A glass lifter's turntable needs its bearings: one at each end of the yoke's boss, 600 a year.

The boss has a 46 mm bore, 57 mm long, and is fed with grease at mid-length. A fixed steel spindle of 39.9 mm diameter runs through it. Taking the boss's lower end as datum, the hub plate lies 3 mm below, and a 50 mm steel cap on the spindle 60.6 mm above. The boss must touch neither.

With the glass upright the lower bearing takes 35 kN sideways and the upper 26 kN. With it level, 8.6 kN pulls the boss up against the cap. Glaziers turn it by hand, slowly and seldom, on dusty sites.

Heavy load, slow turning and grease suit a plain bush. I turn it from hollow phosphor bronze bar, with a flange that carries the end load too.

The bore is 40 mm and the body 22 mm long. With the 3 mm flange, less the chamfers, 24 mm of bore carries: 35,000 / (40 x 24) = 36 MPa. Two bodies leave 13 mm between them in the boss, a room for grease right at the feed.

The body is 46.06 mm across, a press fit. Pressing it in closes the bore slightly, which the 0.1 mm of play on the spindle allows for.

The 52 mm flange covers the cap's full width. Its 3 mm fills the gap to the hub plate below and leaves 0.6 mm of end play under the cap. The flanges keep out only grit coarser than the end play; finer dust has to be flushed out with fresh grease through the feed. Chamfers of 0.5 mm lead in the boss and the spindle.

The model, in CadQuery:

```python
"""Spindle bush, drawn as the upper one: z = 0 is the boss's upper end. The lower one is turned over."""

import cadquery as cq

CHAMFER = 0.5
PRESS = 0.06
SPINDLE_D = 40
SPINDLE_BUSH_D, SPINDLE_BUSH_LENGTH, SPINDLE_BUSH_FLANGE = 46, 22, (52, 3)


def flanged_bush(bore, d, length, flange_d, flange):
    """The flange stands on z = 0 and the body reaches down."""
    body = cq.Workplane("XY").circle(d / 2).extrude(-length).faces("<Z").edges().chamfer(CHAMFER)
    collar = cq.Workplane("XY").circle(flange_d / 2).extrude(flange).faces(">Z").edges().chamfer(CHAMFER)
    return (
        body.union(collar)
        .cut(cq.Workplane("XY", origin=(0, 0, -length)).circle(bore / 2).extrude(length + flange))
        .edges(cq.selectors.RadiusNthSelector(0))
        .chamfer(CHAMFER)
    )


result = flanged_bush(SPINDLE_D, SPINDLE_BUSH_D + PRESS, SPINDLE_BUSH_LENGTH, *SPINDLE_BUSH_FLANGE)
```
